- Covers the seam between two Ø116 shells of a robot arm and keeps splashes from the shaft seal behind it.
- Datum: the shoulder on the fixed shell. From it a neck of Ø112 runs 5 mm. The other shell's flat end face, Ø109 to Ø116, lies 7 mm from the shoulder.
- At three of the six seams that face turns, at up to 180°/s and up to a full turn each way. At the others it stands still.
- The band may stand out no more than 1 mm beyond the shells.
- It must follow small differences in the 7 mm gap without loading the drive.
- Water jets, daylight, 5 to 45 °C, no mineral oil.
- 3,000 a year.

The seam needs a body that stays put and an edge that gives. One moulded EPDM ring does both, and EPDM stands water and daylight.

The body has a bore of 112.05 mm, which leaves a thin glue gap on the neck. It is Ø117 outside, 0.5 mm proud of the shells. It ends 5.8 mm from the shoulder, so 1.2 mm stays open to the moving face and the thick part never rubs.

A flap 0.85 mm thick and 2 mm long bridges that gap. It leans inward 40° from the axis and would reach 0.3 mm past the other face, so it bends and keeps light contact. At 180°/s it slides at about 170 mm/s, and it is greased, with silicone grease only, because mineral grease swells EPDM. A strong jet can still lift it, so it guards the main seal and does not replace it. The body's outer edges are rounded at 0.6 mm.

CAD program (build123d, mm):

```python
"""Large band. Bonded on a port's neck; its thin greased flap bends against the next housing or arm, and seals the seam."""

from math import cos, pi, radians, sin
from typing import NamedTuple
from build123d import *

class Bolts(NamedTuple):
    """A circle of screws or pins: thread size, count, pitch circle and the angle of the first."""
    m: float
    count: int
    pcd: float
    start: float = 0
    uneven: tuple = ()  # all their angles, where they aren't evenly spaced

    @property
    def angles(self):
        return self.uneven or [self.start + 360 * k / self.count for k in range(self.count)]

    @property
    def spots(self):
        return [polar(self.pcd / 2, angle) for angle in self.angles]


class Ring(NamedTuple):
    """A bearing, seal, spacer or magnet ring."""
    bore: float
    d: float
    width: float


class Groove(NamedTuple):
    """An O-ring's groove in a face: mean diameter, width and cord. The cord is squeezed by a quarter."""
    d: float
    width: float
    cord: float

    @property
    def depth(self):
        return 0.75 * self.cord

    @property
    def ring(self):
        return self.d - self.cord, self.cord


class Cap(NamedTuple):
    """A cover on a housing's slanted opening, drawn and screwed on along its own z."""
    rim: float  # height at which the cut crosses the joint's axis
    lean: float  # of its z from the cut's normal, toward the joint's axis
    crown: tuple  # half length and half width of the top
    shift: float  # of the top, toward the port
    height: float
    edge: float  # radius round the top
    dome: float  # rise of the round lid; 0 where a plate lies in the top
    wall: float
    screws: list  # places in the cut: up the slope, across
    screw: tuple  # thread and length
    seat: float  # of the screw heads above the cut
    pocket_d: float


class Encoder(NamedTuple):
    """A nonius chip, the pole width and track spacing that it is made for, and the pole pairs of its ring's outer track; the inner track has one less."""
    chip: str
    pole: float
    spacing: float
    pairs: int

    @property
    def r(self):
        """Radius at which the chip lies over both tracks."""
        return round(self.pairs * self.pole / pi - self.spacing / 2, 1)


def polar(r, angle):
    return r * cos(radians(angle)), r * sin(radians(angle))


RATIO, EFFICIENCY = 100, 0.7
BOND = 0.05  # glue gap of bonded seats
SPOT_FACE = 1  # cast on inside each port, and cut away under its washers
GAP = 1  # between parts that turn past each other
BOARD_T = 1.6
BAND_EDGE = 0.6
LIP_ROOM, LIP_LEN, LIP_LEAN, LIP_T, LIP_SQUEEZE = 2, 2, 40, 0.85, 0.3  # the sealing flap of a band, beyond the end of its neck
TUBE_STOP = 1.5  # lip in an output flange that its cable tube is pressed against
READ_HEAD, READ_GAP = (5, 5, 0.9), 0.4
BOARD_SHIM = Ring(3, 6, 0.5)  # shim packs are made up to suit, from 0 to 1 in steps of 0.1
WASHER = {3: Ring(3.2, 7, 0.5), 5: Ring(5.3, 10, 1)}


class JointSize:
    """The two joint sizes, as size(large, small). A joint's origin is where its axis meets the axis of its side port;
    z points to the cap, the output looks down, and the port looks along x."""

    def __init__(s, name):
        def size(large, small):
            return large if name == "Large" else small

        s.name, s.size, s.axes = name, size, size((1, 2, 3), (4, 5, 6))
        # Housing, band and cap
        s.shell_d = size(116, 78)
        s.step = size(148.4, 110.7)  # between the origins of two coupled housings
        s.port_end = size(68.5, 49.5)  # from the origin to the band on the port
        s.throat = size(66, 46)  # where the filled inner corner begins
        s.band = size(Ring(112, 117, 7), Ring(76, 79, 5))
        s.cap = size(Cap(13, 22.5, (44, 44), 8, 49, 5, 2, 2.8, [(u, v) for u in (-54, 55.5) for v in (-26, 26)], (3, 10), 3.6, 8),
                     Cap(1, 22.5, (30, 30), 6, 41, 4, 2, 2.2, [(u, v) for u in (-41, 41) for v in (-19, 19)], (2.5, 8), 2.8, 6))
        # Inside of the housing and its port
        s.wall = size(4.5, 3.5)
        s.seat_x, s.port_wall = size(62, 44), size(7, 4.5)
        s.socket_d, s.pilot_d, s.pilot_len = size(109, 73), size(30, 18), size(6, 4.5)
        s.coupling, s.coupling_thread = size(Bolts(5, 8, 62, 22.5), Bolts(3, 8, 34, 22.5)), size(7.5, 5.8)
        s.washer, s.spot_d = WASHER[s.coupling.m], size(11, 8)
        s.dowel, s.dowel_len = Bolts(size(4, 3), 1, s.coupling.pcd), size(10, 6)
        s.dowel_in, s.dowel_out = s.dowel_len / 2 + 1, s.dowel_len / 2 - 1  # pressed in, standing out
        s.nose_d, s.ledge_bore, s.ledge_t = size(108, 72), size(90, 61), size(12.5, 9.5)
        s.mount_thread = size(9.1, 6.8)  # blind, so that no water passes the module screws
        s.lug_d, s.lug_len = size(9, 5.6), size(6, 5)
        s.cord = size(1.5, 1)  # of the O-rings on spigots, pilots and collars
        s.face_groove = size(Groove(70, 1.5, 1), Groove(40, 1.5, 1))  # in the output flange, outside its screws
        # Output flange, its bearing and seal
        s.cross, s.roller = size(Ring(60, 90, 13), Ring(30, 55, 10)), size(4.9, 3.8)
        s.cross_inner_d, s.cross_outer_d = size(68, 37), size(80, 47)  # shoulders
        s.nut, s.nut_pitch, s.nut_holes = size(Ring(60, 72, 4), Ring(30, 41, 3)), size(0.75, 0.5), size(Bolts(3, 4, 66), Bolts(2.5, 4, 35))
        s.nut_relief = Ring(s.nut.bore - 2 * s.nut_pitch, s.nut.d, 2 * s.nut_pitch)
        s.seal = size(Ring(75, 85, 5), Ring(45, 52, 4))
        s.disc_t, s.ring_t, s.ring_boss_d, s.ring_pilot = size(10, 7), size(4.5, 3), size(90, 58), size(3.2, 2.3)
        s.mount = size(Bolts(4, 8, 98, 22.5), Bolts(3, 8, 66, 22.5))
        s.ring_bolts, s.mount_dowel = Bolts(s.mount.m, 8, s.mount.pcd), Bolts(s.dowel.m, 1, s.mount.pcd, 56.25)
        s.service = Bolts(size(8, 6), 1, s.mount.pcd, 110)  # hole in a port, through which the module screws of the joint beyond it come out
        s.flange_t, s.neck_d, s.register = size(22, 14), size(89, 54), size(3, 2.5)
        s.collar_len = size(7, 5)  # of the gear case, sealed in the bore of the housing's ledge
        s.pilot_groove_z, s.collar_groove_z = size(1.35, 0.8), s.flange_t + s.collar_len / 2  # over the gear case's end face
        # Strain wave set
        s.gear, s.average, s.peak = size(25, 14), size(140, 14), size(204, 36)  # N m that it may carry
        s.spline = size(Ring(63.5, 85, 10), Ring(35.6, 50, 6))
        s.spline_bolts = size(Bolts(4, 16, 75, 11.25), Bolts(3, 8, 44, 22.5))
        s.cup_depth, s.boss = size(21.8, 18.5), size(Ring(20, 40, 5), Ring(11, 23, 3))
        s.cup_bolts, s.cup_thread = size(Bolts(6, 8, 30), Bolts(4, 6, 17)), size(12.5, 8)  # class 12.9: their grip holds 230 and 43 N m
        s.cup_dowels = size(Bolts(4, 4, 34, 22.5), Bolts(3, 2, 18.5, 30))  # should the screws' grip slip, these pass the peak torque, at 240 and 275 MPa
        s.cam_bolts, s.cam_recess = size(Bolts(3, 4, 29), Bolts(2, 4, 16.5)), 2
        s.cup_room_d = size(64.5, 36.4)
        s.gear_groove = size(Groove(68, 1.5, 1), Groove(38.6, 1, 0.6))  # on both faces of the circular spline
        # Motor, its shaft and case
        s.stator, s.winding, s.stator_rim = size(Ring(55, 76, 22), Ring(35, 50, 8)), size(4.5, 3.5), size(2, 1.6)
        s.rotor, s.torque, s.amps = size(Ring(44, 53.8, 26), Ring(26, 33.8, 12)), size(1.8, 0.25), size(11.8, 2.8)
        s.rated = min(round(s.torque * RATIO * EFFICIENCY), s.average)
        s.front = size(Ring(35, 44, 5), Ring(20, 27, 4))
        s.rear = size(Ring(30, 37, 4), Ring(17, 23, 4))
        s.wave, s.wave_t, s.waves = size(Ring(34.2, 36.8, 1.3), Ring(20.6, 22.8, 0.7)), size(0.4, 0.25), 4  # as narrow as the rear bearing's outer ring
        s.shaft_bore, s.shaft_flats = size(18, 10), size(28, 16)
        s.shaft_seal = size(Ring(17, 23, 3), Ring(9, 13, 3))  # runs on the cable tube, and keeps the gear's grease from the brake
        s.adapter_d, s.adapter_t = size(89, 60), size(6.6, 5)
        s.case_d, s.case_wall = size(86, 58), size(6, 5)
        s.case_bolts = size(Bolts(3, 4, 81, 45), Bolts(2, 4, 54, 45))
        s.notch_w, s.notch_h = size(6.5, 5), size(4.5, 1)  # for the heads of these
        s.window_w, s.window_h, s.window_x = size(14, 10), size(11, 8), size(34, 21)  # way out for the motor's leads
        s.lead_angles = size({"motor": -10, "brake": 110}, {"motor": -20, "brake": 26})
        # Brake, encoders, cable tube and boards
        s.brake, s.brake_torque, s.brake_watts = size(Ring(38, 74, 11), Ring(23, 42, 10)), size(2, 0.3), size(9, 4)
        s.brake_bolts, s.brake_seat = size(Bolts(3, 3, 67, 15), Bolts(2, 3, 37, 120)), size(7, 6)
        s.brake_leaf, s.brake_disc_d = 1.5, size(60, 32)
        s.hub_d, s.hub_len, s.hub_disc, s.hub_recess = size(36, 22), 7.1, 1.6, 0.4
        s.hub_screws, s.hub_screw_z = Bolts(2.5, 2, s.hub_d), 4  # on the shaft's flats
        s.tail = size(Ring(17, 23, 4), Ring(9, 14, 4.5))
        s.motor_ring, s.output_ring = size(Ring(41, 56, 1.6), Ring(29, 44, 1.6)), size(Ring(16, 35, 5), Ring(8.4, 24, 5))
        s.ring_shim = Ring(s.output_ring.bore, size(22, 12), BOARD_SHIM.width)
        s.encoders = size((Encoder("iC-MU", 1.28, 3.6, 64), Encoder("iC-MU150", 1.5, 3.6, 32)),
                          (Encoder("iC-MU200", 2, 4, 32), Encoder("iC-MU200", 2, 4, 16)))  # motor, output
        s.heads = [(0, -s.encoders[0].r), (0, s.encoders[1].r)]
        s.bush, s.bus_d = size(Ring(11, 14, 5), Ring(5.4, 7, 5)), size(3.8, 3.1)
        s.tube_d, s.tube_bore = s.tail.bore, s.bush.d
        s.tube_press = size(0.04, 0.03)  # upper limit of the tube's seat over the flange's H7 bore, about s6; this fit alone turns the output's encoder ring
        s.board_d, s.plug_way_at = size(72, 57), size((0, 0), (0, -2.5))  # in the encoder board, clear of the output's read head
        s.board_notches, s.board_notch_d = size([-39, 39], list(s.lead_angles.values())), size(6, 8)  # for the cap's bosses; for the leads
        s.posts = Bolts(size(3, 2.5), 4, size(64, 51), uneven=(60, 150, 210, 300))
        s.spacer = size(Ring(3.2, 6, 4.5), Ring(2.7, 5, 4.5))
        s.stack_at = size((-20, 3), (-15, 3))  # connector between the two boards
        s.plugs = size({"port": (18, 10), "tube": (2.5, 14), "motor": (16.5, -5), "brake": (-12, 27.5)},
                       {"port": (15, 2.5), "tube": (2, 15), "motor": (14.4, -9.4), "brake": (16.5, 12.5)})
        s.plug_ways = {"port": 0, "tube": 180, "motor": 0, "brake": size(90, 0)}  # in which their mouths look
        # Heights on the joint's axis
        s.out_end = s.step - s.port_end - s.band.width
        s.face_z = s.seat_x - s.step
        s.pilot_z = s.face_z - s.pilot_len
        s.cross_z = s.face_z + s.disc_t + GAP
        s.gear_case_z = s.cross_z - s.ring_pilot
        s.ledge_z = s.gear_case_z + s.flange_t
        s.nut_z = s.cross_z + s.cross.width
        s.cup_z = s.nut_z + s.nut.width
        s.spigot_z = s.cup_z + s.boss.width - 0.5
        s.spline_z = s.cup_z + s.cup_depth
        s.adapter_z = s.spline_z + s.spline.width
        s.shaft_z = s.adapter_z - s.cam_recess
        s.case_z = s.adapter_z + s.adapter_t
        s.spline_head_z = s.case_z - s.spline_bolts.m - 0.1
        s.stator_z = s.case_z + GAP + s.winding
        s.rotor_z = s.stator_z + (s.stator.width - s.rotor.width) / 2
        s.wall_z = s.stator_z + s.stator.width + s.winding + GAP
        s.rear_z = s.wall_z - 0.5
        s.brake_z = s.wall_z + s.case_wall
        s.hub_z = s.brake_z + s.brake.width - 2.5
        s.rings_z = s.hub_z + s.hub_len
        s.shaft_end_z = s.rings_z - s.hub_recess - 1
        s.tube_z, s.tube_end_z = s.pilot_z + TUBE_STOP, s.rings_z + s.motor_ring.width
        s.shoulder_z = s.tube_end_z - s.output_ring.width - s.ring_shim.width
        s.tail_z = s.shoulder_z - GAP - s.tail.width
        s.encoder_z = s.tube_end_z + READ_GAP + READ_HEAD[2]
        s.driver_z = s.encoder_z + BOARD_T + s.spacer.width
        s.post_z = s.brake_z + size(s.brake.width, 0) + BOARD_SHIM.width  # the large brake carries the boards on its back
        s.standoff = (s.posts.m, round(s.encoder_z - s.post_z), size(4, 5))
        s.socket_depth = s.port_end + s.band.width - s.seat_x  # from a port's seat to the far edge of its band
        s.mouth, s.cast_wall = s.socket_depth - LIP_ROOM, s.port_wall + SPOT_FACE


LARGE = JointSize("Large")


def half_section(*corners, edge=chamfer):
    """Half section about z through corners (diameter, height); a third number breaks that corner."""
    with BuildSketch(Plane.XZ) as half:
        with BuildLine():
            Polyline(*[(d / 2, z) for d, z, *_ in corners], close=True)
        make_face()
        for d, z, *broken in corners:
            if broken:
                edge(half.vertices().sort_by_distance((d / 2, z, 0))[0], broken[0])
    return half.sketch


s = LARGE

b, (rise, reach), (across, up) = s.band, polar(LIP_LEN, LIP_LEAN), polar(LIP_T, LIP_LEAN)
bore, tip = b.bore + BOND, b.width + LIP_SQUEEZE
with BuildPart() as band:
    revolve(half_section((bore, 0, BAND_EDGE), (b.d, 0, BAND_EDGE), (b.d, tip - rise, BAND_EDGE), (bore + 2 * across, tip - rise),
                         (bore + 2 * (across - reach), tip), (bore - 2 * reach, tip - up), (bore, tip - up - rise), edge=fillet), Axis.Z)

result = band.part
```
